Draught and light both disturb the barometer on a drone's autopilot board. A lid over the middle of the board keeps them off, yet the barometer must still feel the outside pressure.

Dimensions are from the centre of the board's front face.
- Mounting holes on a 30.5 mm square. Tapping screws of 2.9 × 9.5 mm, heads 5.5 mm across, clamp lid and board to a case. After the lid and the 1.6 mm board they need at least 5.5 mm of grip.
- Rows of connectors begin 20.5 mm either side of the centre; plugs go in and out beside the lid.
- Components are up to 3 mm high.
- A signal lamp at 7.5 mm across, 15 mm along, has to be seen from outside.
- Height available: 6 mm.

Yearly quantity: 300.

The connectors leave 41 mm between their rows, so the lid is 39 mm square. It is printed in PA12 powder with its open side up; at 300 a year a mould isn't worth its price.

Walls and roof are 1.2 mm. At a height of 4.5 mm that leaves 3.3 mm inside, enough for the 3 mm components.

The corners are solid and stand on the board round its mounting holes, so the screws press on material and not on a thin roof. Counterbores 6 mm wide sink the heads and leave 2 mm under them. The screws then have 9.5 − 2 − 1.6 = 5.9 mm for the case.

One 3 mm hole sits over the lamp. It shows the light and also lets the pressure inside follow the outside, while the closed walls keep moving air off the barometer. A second vent would only let a draught through.

The lid alone would not keep light off. The lamp shares one open room with the barometer, with no wall between them, and daylight enters by the same hole. So a 10 mm square of soft black open-cell foam, 4 mm thick, is laid over the barometer, clear of the lamp, before the lid is fitted. The roof, 3.3 mm above the board, presses it down round the barometer and holds it there, and the pressure still passes through it. The foam is a separate piece, cut from sheet; the program draws the lid alone.

CAD program (CadQuery, mm):

```python
"""Autopilot lid. Shields the barometer from draught and, with foam laid over the barometer, from light."""

import cadquery as cq

PILOT_HOLES = 30.5
CASE_WALL = 1.2
LID_H = 4.5
LID_W = 39
LID_EAR = 2
PILOT_LAMP = (7.5, 15)

posts = (
    cq.Workplane("XY")
    .rarray(PILOT_HOLES + 2, PILOT_HOLES + 2, 2, 2)
    .rect(10.4, 10.4)
    .extrude(LID_H - CASE_WALL)
    .edges("|Z")
    .fillet(4)
)
pocket = (
    cq.Workplane("XY")
    .rect(LID_W - 2 * CASE_WALL, LID_W - 2 * CASE_WALL)
    .extrude(LID_H - CASE_WALL)
    .edges("|Z")
    .fillet(1)
    .cut(posts)
)

lid = (
    cq.Workplane("XY")
    .rect(LID_W, LID_W)
    .extrude(LID_H)
    .edges("|Z")
    .fillet((LID_W - PILOT_HOLES) / 2)
    .cut(pocket)
    .faces(">Z")
    .workplane(origin=(0, 0, LID_H))
    .rarray(PILOT_HOLES, PILOT_HOLES, 2, 2)
    .cboreHole(2 * 1.6, 2 * 3, LID_H - LID_EAR)
    .faces(">Z")
    .workplane(origin=(0, 0, LID_H))
    .pushPoints([PILOT_LAMP])  # the lamp shows, and the barometer breathes, through it
    .hole(2 * 1.5)
)

result = lid
```
